When a robot's two arms stretch too far, the upper arm's tail swings in against the back of the lower arm. Something soft has to take that blow.

The lower arm is a 100 mm wide iron beam with 9 mm rounded edges. The tail ends in two round bosses, 40 mm across, lying crosswise. At the end of normal travel their nearest line is 15.1 mm from the beam's rear face; contact should begin within the next half degree. Between them hangs a rod's eye, 60 mm across and 28 mm thick, centred 12 mm right of the beam's middle. It comes within 5.1 mm of the face.

The beam has two M6 threads, 23 mm left of its middle and 52 mm apart along it. The bosses land 18 mm along the beam from the point midway between them. A full-torque crash presses with about 5.3 kN. Oil mist and welding dust are normal. Quantity: 1,500 a year.

The bosses arrive first and should be cushioned; the eye reaches 10 mm further in and must not strike early. The damper is therefore a block with a channel. It is 14 mm thick, which leaves 1.1 mm at the end of normal travel. The channel is 11.5 mm deep and 32 mm wide at its floor, 2 mm clear of the eye on each side. In a hard crash the eye meets the remaining 2.5 mm of rubber instead of iron.

NBR withstands oil, and moulding gives the channel, recesses and draft in one shot. At 82 × 82 mm the block just covers the beam's flat.

Rubber creeps under a screw head, so each hole takes a 5 mm steel bush and the 5.5 mm of rubber round it is pinched by only 0.5 mm. The button heads, 3.3 mm high, lie in recesses more than 5 mm below the surface. By themselves they hold the block poorly: a head is 10.5 mm across and the bush 9 mm, so each grips a rim of rubber only 0.75 mm wide, and the strip right of the channel hangs on the 2.5 mm floor alone and can lift off the beam. The whole 82 × 82 mm back is therefore also glued to the beam, with an oil-proof contact adhesive. The beam is sanded to bare iron there, the rubber is roughened, and both are degreased first. The film is under 0.2 mm thick, so at least 0.9 mm of the 1.1 mm is left at the end of normal travel. A worn block has to be scraped off. There is also a 7 mm deep pocket underneath. How the rubber bears 5.3 kN is to be tested.

CAD program (build123d, mm):

```python
"""Rod damper."""

from collections import namedtuple
from build123d import *

CUT = Mode.SUBTRACT
Ring = namedtuple("Ring", "bore outside width")


def both_sides(*places):
    return [(u, side * v) for u, v in places for side in ((1, -1) if v else (1,))]


ROD_ASIDE = -12
DAMPER = (82, 82, 14)  # its whole back is glued to the beam; the screws alone grip too little rubber
DAMPER_SCREWS = both_sides((23, 26))
DAMPER_CHANNEL, DAMPER_FLOOR, DAMPER_BUSH = 32, 2.5, Ring(6.4, 9, 5)


def plane_at(axis, level):
    """The plane across an axis. Places on it are (y, z), (x, z) or (x, y)."""
    return {"X": Plane.YZ.offset(level), "Y": Plane.XZ.offset(-level), "Z": Plane.XY.offset(level)}[axis]


def unit(side):
    return Vector(*[(axis == side[1]) * (1 if side[0] == "+" else -1) for axis in "XYZ"])


def disc(d, centre=(0, 0)):
    return Face(Wire.make_circle(d / 2, Plane((*centre, 0))))


def outline(*corners):
    """A polygon; a third number rounds that corner."""
    face = Face(Wire.make_polygon([corner[:2] for corner in corners]))
    for corner in corners:
        if len(corner) > 2:
            face = face.fillet_2d(corner[2], [face.vertices().sort_by_distance((*corner[:2], 0))[0]])
    return face


def oblong(wide, high, corner=0, centre=(0, 0)):
    return outline(*[(centre[0] + u * wide / 2, centre[1] + v * high / 2, corner)[:3 if corner else 2] for u, v in ((1, 1), (-1, 1), (-1, -1), (1, -1))])


def pad(sketch, axis, start, end, draft=0, edge=0):
    """A sketch extruded along an axis from start to end, with draft, and rounded at the end."""
    way = unit(("+" if end > start else "-") + axis)
    face = plane_at(axis, start) * sketch
    with BuildPart() as feature:
        extrude(face if face.normal_at().dot(way) > 0 else -face, abs(end - start), taper=draft)
        if edge:
            fillet(feature.faces().sort_by(Axis((0, 0, 0), way))[-1].edges(), edge)
    return feature.part


def damper_shell():
    with BuildPart() as damper:
        add(pad(oblong(*DAMPER[:2], 6), "Z", 0, DAMPER[2], draft=3, edge=2))
        add(pad(oblong(DAMPER_CHANNEL + 1, 2 * DAMPER[1], centre=(ROD_ASIDE, 0)), "Z", DAMPER[2], DAMPER_FLOOR, draft=2.5, edge=1), mode=CUT)
        add([pad(disc(15, place), "Z", DAMPER[2], DAMPER_BUSH.width + 0.5, draft=3) for place in DAMPER_SCREWS], mode=CUT)
    return damper.part


with BuildPart() as damper:
    add(damper_shell())
    add([pad(disc(DAMPER_BUSH.outside, place), "Z", 0, DAMPER_BUSH.width + 0.5, draft=1) for place in DAMPER_SCREWS], mode=CUT)
    add(pad(oblong(15, 19, 4, (DAMPER_SCREWS[0][0], 0)), "Z", 0, 7, draft=3, edge=1), mode=CUT)

result = damper.part
```
